In our rotary table's clamp, a ring piston presses a brake disc from below. The piston cannot carry torque, so a plate between them must lead the torque of the disc's lower face into the base, without any play. Design that plate.

Radii are from the table's axis. The base has a flat stand from 270 to 346 mm, with 24 M16 threads at 320 mm, the first at 7.5°. A backing ring is screwed down over the same area; its centring lip, 539.6 mm across, reaches down into the stand. The piston pushes from 386 to 430 mm. Between them 18 springs, 16 mm across, rise at 366 mm, the first at 10°. The main bearing begins at 475 mm.

Released, the plate lies 0.25 mm under the disc. Clamping lifts its outer part by 0.5 mm. The disc slips at 20.8 kN m, half of it on your side. The stand's height will be machined to suit your thickness. Yearly need: 20.

The plate must be stiff in the direction of turning and soft in the direction of the piston's stroke. A flat ring of thin spring steel is both.

It is 1 mm thick and reaches from radius 270 to 430 mm. The inner part is gripped between stand and backing ring, so friction holds it and the 17.5 mm screw holes add no play. The outer part lies between piston and disc. The 40 mm between them bends: 3 x 210,000 x 1 x 0.5 / 40² = 197 N/mm², somewhat more beside the holes. At 2 mm thick the stress would double, and bending would take eight times the force from the clamp.

Torque is the easier load. The free part is weakest along the ring of 18 spring holes, each 18 mm wide: 10,400 N m / 0.366 m = 28.4 kN over 1,976 mm² gives 14 N/mm².

Laser cutting from hardened and ground saw plate gives a flat piece of even thickness, with no heat treatment afterwards to warp it.

The model, in CadQuery:

```python
"""Reaction plate. It takes the torque of the disc's lower face to the base without play, and bends with the stroke."""

import cadquery as cq

CLEAR = {4: 4.5, 5: 5.5, 6: 6.6, 8: 9, 10: 11, 12: 13.5, 16: 17.5, 24: 26, 30: 33}  # ISO 273
REACTION_T = 1
STAND_R = (270, 346)
PAD_R = (386, 430)
RETURN_SPRINGS = (366, 18, 10)
SPRING_HOLE_D = 18
BACKING_SCREWS = (320, 24, 7.5)

plate = cq.Workplane("XY").circle(PAD_R[1]).circle(STAND_R[0])
for (radius, count, start), d in ((BACKING_SCREWS, CLEAR[16]), (RETURN_SPRINGS, SPRING_HOLE_D)):
    plate = plate.polarArray(radius, start, 360, count).circle(d / 2)

result = plate.extrude(REACTION_T)
```
